The right wing of a toy aircraft carries a missile and springs open by 45°. Take the pivot axis at the missile's split plane as datum, with angles outboard from straight back, wing folded. The hull gives a 3.8 mm post and a slot from 3 mm below the plane to 4.6 above. A rib in it keeps the plate down: it ends 0.25 mm above the plane, 20 mm back and 3 to 8 mm outboard of the pivot.

- **Missile's upper shell:** 18.4 mm across, 61 long, centred 26.2 mm back and 21.6 out, nose 2.5° outward; one 2.2 mm screw there, pegs 19 mm fore and aft.
- **Latch:** hook reaches in to 50.9 mm radius, its face at −11°.
- **Spring:** 7 mm inside; its leg lies 3.8 mm off the axis, points to −55° and gives 10 to 19 mN·m.
- **Open stop:** a hull face at +13°, 23.5 to 26.7 mm out, from 3 mm below the plane downward.

A child may pull the missile with 50 N. Build 100,000 a year.

Plate and lower missile shell are one ABS moulding, which saves a joint where the child pulls. It parts level with the missile's split, on top of the plate's thin part.

The plate is 2.8 mm thick at the hub, the tooth and the missile, 6 mm between them, and clears the slot's floor by 0.2 mm. A hub 7 mm long runs on the post with about 0.12 mm of play all round; at 6.4 mm across it also fits inside the spring. The spring's leg bears on a 2.4 mm peg, 10 mm from the pivot.

At the rear edge a tooth reaches 52 mm from the pivot, so the latch holds it by 1.1 mm. At full spring torque the hook sees only 19 / 51 = 0.37 N.

A lug under the plate, with its face at −32°, meets the hull after 45°. With 50 N at the missile's tail, 60 mm from the pivot, the lug takes 120 N at 25 mm. Acting 1.7 mm below the plate, this bends its 5.5 × 3 mm root at 25 MPa, against about 40 for ABS.

A pull up or down on the open wing sets the plate's thickness. The missile's tail then lies 54 mm outboard of the pivot and the hull's side 11, so 50 N there bends the plate with 50 × 43 = 2,150 N·mm. Where it leaves the slot, 18 × 2.8 mm would see 91 MPa, over twice what ABS bears. So the plate rises to 6 mm from 12.5 mm off the pivot, clear of the spring's leg, to 0.4 mm from the missile's fins. At the slot this part is 17 mm wide and sees 21 MPa. It leaves 1.4 mm under the slot's top. The price is a slower moulding: 6 mm cools (6 / 2.8)² = 4.6 times as long as 2.8 mm.

The hull's rib would strike the thicker plate, so its designer is asked to raise it by 3.2 mm, to 3.45 mm above the plane. The 3.8 mm post cannot take the pull's moment either, so the rib must also reach inward to 2 mm inboard of the pivot, and a second of the same plan must stand 0.1 mm under the plate. With 10 mm between their far ends they take up to 280 N, so both must be 3 mm thick. They belong 17 to 20 mm back, where the open plate covers them and the lug passes behind. The plate bends most at their outer ends, where 50 × 46 = 2,300 N·mm on 13 × 6 mm gives about 30 MPa. Without both ribs the wing neither fits nor bears the pull. The model below leaves out the hull with its ribs.

The part in CadQuery (millimetres):

```python
"""Right wing. The missile's lower shell on its plate. x runs back, y outboard, z up; the pivot axis meets the missile's split plane at (56, 35, -1.2)."""

import math
import cadquery as cq

THIN = 1.5
DRAFT = 0.7
GAP = 0.1
PILOT = 1.8
BOSS = 4.4
LEAD_IN = 0.4
MISSILE, MISSILE_TOE, MISSILE_R, MISSILE_RIB_R, MISSILE_FIN_R = (82.2, 56.6, -1.2), 2.5, 9.2, 11.1, 12.9
MISSILE_NOSE = [(-30.9, 0), (-30.2, 2.9), (-28, 5.5), (-22.8, 8.2), (-17.4, 9.1)]
MISSILE_RIB, MISSILE_FIN, MISSILE_END, MISSILE_PEGS = (-13.9, 11), (11.8, 26), 30.4, (-19, 19)
MISSILE_PANELS = [(10.6, 21.4, 3, 5.3), (13.4, 19, 6.3, 7.9)]  # (from x, to x, from y, to y) of a sunk frame round a raised pad
PIVOT = (56, 35)
PIVOT_D = 3.8
WING_HUB = 6.4
WING_T = 2.8
HUB_TOP = 3
ARM_EDGES = (-14, -50)
KNEE = 18.5
NOTCH_R = 17.6
WING_R = 50
TOOTH_R = 52
TOOTH_AT = -11
STOP_AT, STOP_R, STOP_T, STOP_Z = -32, (21.5, 27), 3, -7.2  # the lug under each wing that stops it open
COIL_R = 3.8
COIL_WIRE = 0.6
COIL_LEG = 10
COIL_HEADING = -55
WING_PEG_D = 2.4
PEG_TOP = 5.5
PAD_R, PAD_TOP = (12.5, 48), 2  # between these radii the plate is thicker, up to this height
X, Z = cq.Vector(1, 0, 0), cq.Vector(0, 0, 1)


def polar(centre, radius, angle):
    return centre[0] + radius * math.cos(math.radians(angle)), centre[1] + radius * math.sin(math.radians(angle))


def inward(points, inset):
    """The points of a smooth curve, moved to its right by inset."""
    along = [0.0]
    for p, q in zip(points, points[1:]):
        along.append(along[-1] + math.dist(p, q))
    curve = cq.Edge.makeSpline([cq.Vector(*p) for p in points], parameters=along)
    tangents = [curve.tangentAt(a, mode="parameter") for a in along]
    return [(u + inset * t.y, v - inset * t.x) for (u, v), t in zip(points, tangents)]


def outline(points):
    """A closed sketch. (u, v) is a corner, (u, v, r) a rounded one; a list is a smooth run, and an arc if it has three points."""
    runs = [p if isinstance(p, list) else [p[:2]] for p in points]
    sketch = cq.Sketch()
    for run, following in zip(runs, runs[1:] + runs[:1]):
        if len(run) == 3:
            sketch.arc(*run)
        elif len(run) > 1:
            sketch.spline(run)
        if math.dist(run[-1], following[0]) > 1e-6:
            sketch.segment(run[-1], following[0])
    sketch.assemble()
    for u, v, radius in (p for p in points if isinstance(p, tuple) and len(p) == 3):
        sketch.vertices(cq.selectors.NearestToPointSelector((u, v, 0))).fillet(radius).reset()
    return sketch


def oblong(u0, u1, v0, v1, radius):
    return [(u, v, radius) for u, v in ((u0, v0), (u1, v0), (u1, v1), (u0, v1))]


def prism(points, z, length):
    """An outline drawn up (or down, if length is negative) from height z."""
    return cq.Workplane("XY", origin=(0, 0, z)).placeSketch(outline(points)).extrude(length)


def post(at, way, d, length, draft=0):
    """A round post or hole, d across where it starts; a positive draft widens it along its way."""
    if draft:
        solid = cq.Solid.makeCone(d / 2, d / 2 + length * math.tan(math.radians(draft)), length, cq.Vector(*at), way)
    else:
        solid = cq.Solid.makeCylinder(d / 2, length, cq.Vector(*at), way)
    return cq.Workplane(obj=solid)


def pilot(at, way, depth):
    """The tapered hole in which a screw forms its thread."""
    return post(at, way, PILOT, depth, -0.5)


def lead_in(at, way, d):
    """The chamfer in the mouth of a hole."""
    return post(at, way, d + 2 * LEAD_IN, LEAD_IN + 0.2, -45)


def strake(points, width, edge):
    """A rib or fin from its side view, with rounded edges."""
    return prism(points, -width / 2, width).faces("|Z").edges().fillet(edge)


def pair(body):
    """A body and its mirror image on the other side."""
    return body.mirror("XZ", union=True)


def wing_edge():
    """The right wing's inner edge: its heel on the hub, its knee, and its end below the tooth."""
    heel = polar(PIVOT, WING_HUB / 2, ARM_EDGES[1] - 90)
    return heel, polar(heel, KNEE, ARM_EDGES[1]), polar(PIVOT, WING_R, TOOTH_AT - 4.5)


def missile_body(inset):
    r, end = MISSILE_R - inset, MISSILE_END - inset
    if inset:
        nose = inward(MISSILE_NOSE, inset)
        points = [[(nose[0][0], 0), *nose[1:]], (19.5, r - 0.2), (21.6, r - 0.9), (25, r - 1), (25.8, 6.3 - inset), (end - 0.2, 6.3 - inset), (end, 0)]
    else:
        points = [MISSILE_NOSE, (-16.6, r - 0.6), (-15.9, r), (20.9, r, 0.5), (21.6, r - 1.1), (22.5, r - 0.1, 0.8), (26.4, r - 0.3, 2.4), (26.8, 6.6), (end - 0.2, 6.6, 1.3), (end, 0)]
    return cq.Workplane("XZ").placeSketch(outline(points)).revolve(360, (0, 0, 0), (1, 0, 0))


def missile_half():
    """The lower shell of a missile, about its screw."""
    (x0, x1), (x2, x3) = MISSILE_RIB, MISSILE_FIN
    fin = [(x2 - 1, 7.8, 1.1), (x3 - 0.4, 7.8, 1.1), (x3 - 0.4, MISSILE_FIN_R, 1.8), (x2 + 3.4, MISSILE_FIN_R, 2.5)]
    side_fin = [(x2 - 0.4, 6, 1.1), (x3 + 1.6, 6, 1.1), (x3 + 1.6, MISSILE_FIN_R, 1.8), (x2 + 2.6, MISSILE_FIN_R, 2.5)]
    rib = strake(oblong(x0, x1, 8, MISSILE_RIB_R, 1.2), 2.8, 0.9)

    half = missile_body(0)
    for a, b, y0, y1 in MISSILE_PANELS:
        frame = prism(oblong(a, b, y0, y1, 0.75), -3, -8)
        raised = prism(oblong(a + 0.45, b - 0.45, y0 + 0.45, y1 - 0.45, 0.3), -3, -8)
        half = half.cut(pair(frame.cut(post((0, 0, 0), X, 2 * MISSILE_R - 0.7, 25))))
        half = half.union(pair(raised.intersect(post((0, 0, 0), X, 2 * MISSILE_R + 0.3, 20.4))))
    for upright in (rib, strake(fin, 2.8, 1)):
        half = half.union(upright.rotate((0, 0, 0), (1, 0, 0), -90))
    for side in (rib, strake(side_fin, 2.8, 1)):
        half = half.union(pair(side))
    half = half.cut(missile_body(THIN)).cut(cq.Workplane("XY").box(80, 40, 20, centered=(True, True, False)))
    for x in MISSILE_PEGS:
        half = half.union(post((x, 0, 0), -Z, 4, 8.2, DRAFT))
    return half


def place_missile(body):
    return body.rotate((0, 0, 0), (0, 0, 1), -MISSILE_TOE).translate(MISSILE)


WING_PEG = polar(polar(PIVOT, COIL_LEG - 1.5, COIL_HEADING), COIL_R + (COIL_WIRE + WING_PEG_D) / 2, COIL_HEADING + 90)

z, (heel, knee, end) = MISSILE[2], wing_edge()
plan = [PIVOT, heel, (*knee, 4), end, polar(PIVOT, TOOTH_R, TOOTH_AT - 1.5), polar(PIVOT, TOOTH_R, TOOTH_AT)]
plan += [[polar(PIVOT, WING_R, a) for a in (TOOTH_AT, 4, 19)], [polar(PIVOT, NOTCH_R, a) for a in (58, 20, ARM_EDGES[0])]]
# the thick part keeps 0.3 inside the plate's edges and 0.4 from the missile's fins
pad = [[polar(PIVOT, PAD_R[0], a) for a in (-15.5, -40, -63)], (knee[0], knee[1] + 0.3, 4), *[polar(PIVOT, PAD_R[1], a) for a in (-15.9, 8.8)]]
pad += [[polar(PIVOT, NOTCH_R + 0.3, a) for a in (29, 7, -15)]]

# the open stop: a radial face, and the material behind it, widening up to the plate
stop_length, stop_height = STOP_R[1] - STOP_R[0], z - STOP_Z
spread = 2 * stop_height * math.tan(math.radians(0.5))
stop = (
    cq.Workplane("XY", origin=(*PIVOT, STOP_Z))
    .transformed(rotate=(0, 0, STOP_AT))
    .center(sum(STOP_R) / 2, -STOP_T / 2)
    .rect(stop_length, STOP_T)
    .workplane(offset=stop_height)
    .rect(stop_length + spread, STOP_T + spread)
    .loft()
)

wing = (
    prism(plan, z, -WING_T)
    .union(prism(pad, z, PAD_TOP - z))  # bears a pull up or down on the open wing
    .cut(place_missile(missile_body(0.7)))
    .union(place_missile(missile_half()))
    .union(stop)
    .union(post((*PIVOT, z), -Z, WING_HUB, WING_T))
    .union(post((*PIVOT, z), Z, WING_HUB, HUB_TOP - z, -0.5))
    .union(post((*WING_PEG, z), Z, WING_PEG_D, PEG_TOP - z, -0.5))
    .cut(post((*PIVOT, HUB_TOP), -Z, PIVOT_D + 2 * GAP, 8, 0.5))
    .cut(lead_in((*PIVOT, z - WING_T), Z, PIVOT_D + 3 * GAP))
    .union(place_missile(post((0, 0, 0), -Z, BOSS, 8.2, DRAFT)))
    .cut(place_missile(pilot((0, 0, 0), -Z, 7.4)))
)
for x in MISSILE_PEGS:
    wing = wing.cut(place_missile(post((x, 0, 0), -Z, 1.9, 7, -0.5)))

result = wing
```
